- Closes the battery bay in the floor of a robot vacuum and carries the pack.
- Datum: centre of the bay's opening, on the floor's underside; x right, y forward, z up.
- Opening: 80 x 39, corners of 2 mm radius, in a floor 2 mm thick.
- Screw bosses: at (±46.5, 6), end faces at z 4.2, for 2.9 mm tapping screws with 5.5 mm heads. The floor is cut away round them to a 4.6 mm radius, joined to the opening by a neck that widens to a 7.2 mm radius about (±38, 6).
- Pack: 70 x 37 x 37, 190 g, centred at x -4.2, standing at z 2 and pressed down lightly by foam. Its lead leaves the right end and needs the space there.
- Nothing may stand out below the floor.
- Allow ten times the pack's weight for rough handling.
- Opened only to change the pack; 60,000 a year.

Ten times the pack's weight is about 19 N, spread over 70 mm between screws 93 mm apart. That bends the door with 19 × (93/4 − 70/8) = 275 N mm. A plate 38.5 mm wide and 2 mm thick then sees 11 MPa, so ABS needs no ribs.

The plate fills the floor's thickness, flush on both sides, with 0.25 mm of gap round the opening. An ear at each end reaches the screw. There a cup rises to the boss at z 4.2, so the head sinks 2.6 mm into the door and 1.6 mm of plastic remains under it.

One rib, 24 mm long and 6 mm high, stands just beyond the pack's right end. Without it the pack could slide over and pinch its lead.

All faces open up or down, which suits a two-plate mould.

CAD program (CadQuery, mm):

```python
"""Battery door, drawn in the robot's coordinates: the brief's datum lies at (0, 71, 10)."""

import math
import cadquery as cq


def sin(angle):
    return math.sin(math.radians(angle))


def cos(angle):
    return math.cos(math.radians(angle))


def polar(radius, angle, about=(0, 0)):
    return about[0] + radius * cos(angle), about[1] + radius * sin(angle)


def both(*spots):
    """Each spot and its twin on the left side."""
    return [(side * x, y) for x, y in spots for side in SIDES]


SIDES = (1, -1)  # right, left
THIN = 1.6
DRAFT = 0.6
CLEAR = 3.3
FLOOR = 10
FLOOR_TOP = 12
PACK = (70, 37, 37)
PACK_X = -4.2
PACK_Y = 71
PACK_BAY = (80, 39)
DOOR_SCREWS, DOOR_SEAT, DOOR_CUP = both((46.5, 77)), 12.6, 4.4


def link(plane, a, ra, b, rb):
    """Two circles and the belt line round them."""
    way = math.degrees(math.atan2(b[1] - a[1], b[0] - a[0]))
    turn = math.degrees(math.acos((ra - rb) / math.dist(a, b)))
    return (
        plane.moveTo(*polar(ra, way + turn, a))
        .threePointArc(polar(ra, way + 180, a), polar(ra, way - turn, a))
        .lineTo(*polar(rb, way - turn, b))
        .threePointArc(polar(rb, way, b), polar(rb, way + turn, b))
        .close()
    )


def pins(d, start, end):
    """A cylinder at each of the door's screws."""
    return cq.Workplane("XY", origin=(0, 0, start)).pushPoints(DOOR_SCREWS).circle(d / 2).extrude(end - start)


w, h = PACK_BAY
x, y = DOOR_SCREWS[0]

plate = (
    cq.Workplane("XY", origin=(0, PACK_Y, FLOOR))
    .rect(w - 0.5, h - 0.5)
    .extrude(FLOOR_TOP - FLOOR)
    .edges("|Z")
    .fillet(2)
)
ear = link(cq.Workplane("XY", origin=(0, 0, FLOOR)), (w / 2 - 2, y), 7, (x, y), DOOR_CUP).extrude(FLOOR_TOP - FLOOR)

# keeps the pack off its lead
rib = (
    cq.Workplane("XY", origin=(PACK_X + PACK[0] / 2 + 1, PACK_Y, FLOOR_TOP))
    .rect(1.5, 24)
    .extrude(6, taper=DRAFT)
)

door = (
    plate.union(ear)
    .union(ear.mirror("YZ"))
    .union(rib)
    .union(pins(2 * DOOR_CUP, FLOOR_TOP, DOOR_SEAT + THIN), clean=False)
    .cut(pins(6, FLOOR, DOOR_SEAT), clean=False)  # the screws' heads lie flush
    .cut(pins(CLEAR, FLOOR, DOOR_SEAT + THIN), clean=False)
)

result = door
```
